- A robot finds its charging dock by an infrared receiver that looks out through a slit in the front cover. This piece holds the receiver at the slit's height.
- Datum: the chassis plate's top face, on the robot's centre line.
- The receiver's axis is level, points forward and lies 106.7 mm above the datum.
- Receiver: 4 g; foot 30 × 12 mm with two M3 holes 22 mm apart; a lens barrel 9 mm across stands 4 mm out of the mounting face. Its plug is at the back.
- Plate: 6.35 mm steel, which can be tapped.
- The cover's inner face is 13 mm ahead of the bracket. A deck lies 157 mm above the plate.
- Only the robot's own shaking loads it.
- 100 a year.

Aim is all that matters here: the receiver weighs 4 g, so any light sheet carries it. I take 2.28 mm aluminium, laser cut and bent once into an L, left bare.

The upright is 34 mm wide, 2 mm more than the receiver on each side, and about 119 mm high. An 11 mm hole at 106.7 mm lets the 9 mm barrel look through. The receiver sits on the back, where its plug is free, and the barrel ends just under 2 mm ahead of the sheet, well short of the cover.

Two M3 clinch nuts, 22 mm apart, are pressed into the upright. The receiver can then be changed from behind, with no nut to hold in the narrow gap at the front.

The foot runs 21 mm back from the upright. Two M4 screws, 20 mm apart, go down into threads in the chassis plate.

The model, in CadQuery:

```python
"""Receiver bracket."""

import cadquery as cq

SIDES = (1, -1)
RIM_ROWS = (
    (18, 265, 148, 316, 2.15, 1.85, 0, -55, 22), (21, 274, 157, 325, 2.15, 1.85, 0, -55, 22), (29, 279, 162, 330, 2.15, 1.85, 0, -55, 22),
    (42, 281, 164, 332, 2.15, 1.85, 0, -55, 22), (60, 283, 166, 334, 2.15, 1.85, 0, -55, 22), (96, 286, 169, 337, 2.15, 1.85, 0, -55, 22))
SHELL_WALL = 3
RIM_GAP = 1
RIM_FLOOR = RIM_ROWS[0][0] + SHELL_WALL
DOCK_SLOT_Z = 135
THIN = 2.28
THICK = 6.35
CLEAR = {3: 3.4, 4: 4.5, 5: 5.5, 6: 6.6, 8: 9}
CLINCH_HOLE = {3: 4.2, 4: 5.4, 5: 6.4}
PLATE_Z = RIM_FLOOR + RIM_GAP
FLOOR = PLATE_Z + THICK
BEACON_Y = -176
BEACON_BOLTS = [(s * 10, BEACON_Y + 14) for s in SIDES]

SENSOR_LUGS = [(-11, 0), (11, 0)]


def receiver_bracket():
    """Its upright's front face is at y = 0."""
    eye_level = DOCK_SLOT_Z - FLOOR
    top = eye_level + 12
    outer_radius = 2 * THIN

    bracket = (
        cq.Workplane("YZ")
        .moveTo(21, 0)
        .lineTo(outer_radius, 0)
        .radiusArc((0, outer_radius), outer_radius)
        .lineTo(0, top)
        .lineTo(THIN, top)
        .lineTo(THIN, outer_radius)
        .radiusArc((outer_radius, THIN), -THIN)
        .lineTo(21, THIN)
        .close()
        .extrude(34 / 2, both=True)
        .edges("(|Z and >Y) or (|Y and >Z)")
        .fillet(4)
    )
    bolt_holes = (
        cq.Workplane("XY")
        .pushPoints([(x, y - BEACON_Y) for x, y in BEACON_BOLTS])
        .circle(CLEAR[4] / 2)
        .extrude(THIN)
    )
    sensor_holes = (
        cq.Workplane("XZ", origin=(0, 0, eye_level))
        .circle(5.5)
        .pushPoints(SENSOR_LUGS)
        .circle(CLINCH_HOLE[3] / 2)
        .extrude(-THIN)
    )
    return bracket.cut(bolt_holes).cut(sensor_holes)


result = receiver_bracket()
```
